A micro servo's output may turn 95° either way from its middle position and then has to be halted, even by a blow of 0.57 N·m. Your part does the halting.

Origin on the output's axis. The output has a hub 5.9 across with a lug on it: 2.1 wide, reaching out to radius 4.1, blended into the hub with 1.3 radii. In the middle position the lug points to −x. A fixed steel pin, 1.2 across, stands at x = 6.0 and is the only anchor.

The space is a slice 0.65 high between the gear's top face and the ball bearing. It is 10 across round the output, with a slot 4.2 wide leading to the pin. Grease is present. We build 100,000 servos a year, one of these in each.

The blow is about 0.57 / 0.0035 = 160 N on a contact roughly 1 mm long and half a millimetre high. That is about 300 MPa, too much for a plastic stop, so the part is hard 301 spring steel.

It is a flat plate, 0.5 thick to fit the 0.65 slice, and blanking gives outline and eye in one stroke. A crescent of 4.9 outer radius wraps the pin's side of the hub with 0.1 clearance. Its two horns end where the lug stands at ±95°. They are cut to the lug's own outline, blend included, so the lug lands on a face and not on a corner.

The eye is 1.25 across in a head 3.7 wide, which leaves 1.2 of metal round the pin. The pin takes the lug's 160 N and, at 6 mm from the axis, 0.57 / 0.006 = 95 N across it, about 190 N together. The plate needs no fastening: it hangs on the pin and is shut in between gear and bearing. The round pin alone would let it swing, but after 0.1 the crescent leans on the hub or on the wall of the space, which takes about 95 N in return.

The model, in CadQuery:

```python
"""Stop plate. It takes the lug's blow in steel and passes it to the gear pin"""

import math
import cadquery as cq

TURRET_D = 11.9
PLAY = 0.05
MODULE = 0.3
MESH_4 = {"pinion": 9, "wheel": 31}
CHAMFER = 0.15
PIN_D = 1.2
CENTRES = MODULE * (MESH_4["pinion"] + MESH_4["wheel"]) / 2
STOP_ANGLE = 95
LUG_W = 2.1
LUG_FILLET = 1.3
LUG_HUB, STOP_R, STOP_T, STOP_EYE_D = 5.9, 4.9, 0.5, 3.7


def lug():
    """The output's hub and its stop lug toward -x, the lug drawn overlong so that it cuts right through the crescent."""
    arm = cq.Workplane("XY").moveTo(-TURRET_D / 4, 0).rect(TURRET_D / 2, LUG_W).extrude(STOP_T)
    roots = cq.selectors.BoxSelector((-LUG_HUB / 2, -LUG_W, 0), (0, LUG_W, STOP_T))
    return (
        cq.Workplane("XY")
        .circle(LUG_HUB / 2)
        .extrude(STOP_T)
        .union(arm)
        .edges("|Z")
        .edges(roots)
        .fillet(LUG_FILLET)
    )


def stop():
    """A crescent round the output's hub with an eye for the gear pin; its two horns are shaped to the lug at the ends of its travel."""
    bore_r = LUG_HUB / 2 + 2 * PLAY
    eye = (
        cq.Workplane("XY")
        .center(CENTRES / 2, 0)
        .slot2D(CENTRES + STOP_EYE_D, STOP_EYE_D)
        .extrude(STOP_T)
    )
    plate = (
        cq.Workplane("XY")
        .circle(STOP_R)
        .extrude(STOP_T)
        .union(eye)
        .cut(cq.Workplane("XY").circle(bore_r).extrude(STOP_T))
        .cut(cq.Workplane("XY").moveTo(-TURRET_D / 2, 0).rect(TURRET_D, TURRET_D).extrude(STOP_T))
    )
    for angle in (-STOP_ANGLE, STOP_ANGLE):
        plate = plate.cut(lug().rotate((0, 0, 0), (0, 0, 1), angle))

    def is_corner(edge):
        r = math.hypot(edge.Center().x, edge.Center().y)
        return min(abs(r - bore_r), abs(r - STOP_R)) < 0.001

    return plate.edges("|Z").filter(is_corner).fillet(CHAMFER)


result = (
    stop()
    .faces(">Z")
    .workplane(origin=(CENTRES, 0, STOP_T))
    .hole(PIN_D + PLAY)
)
```
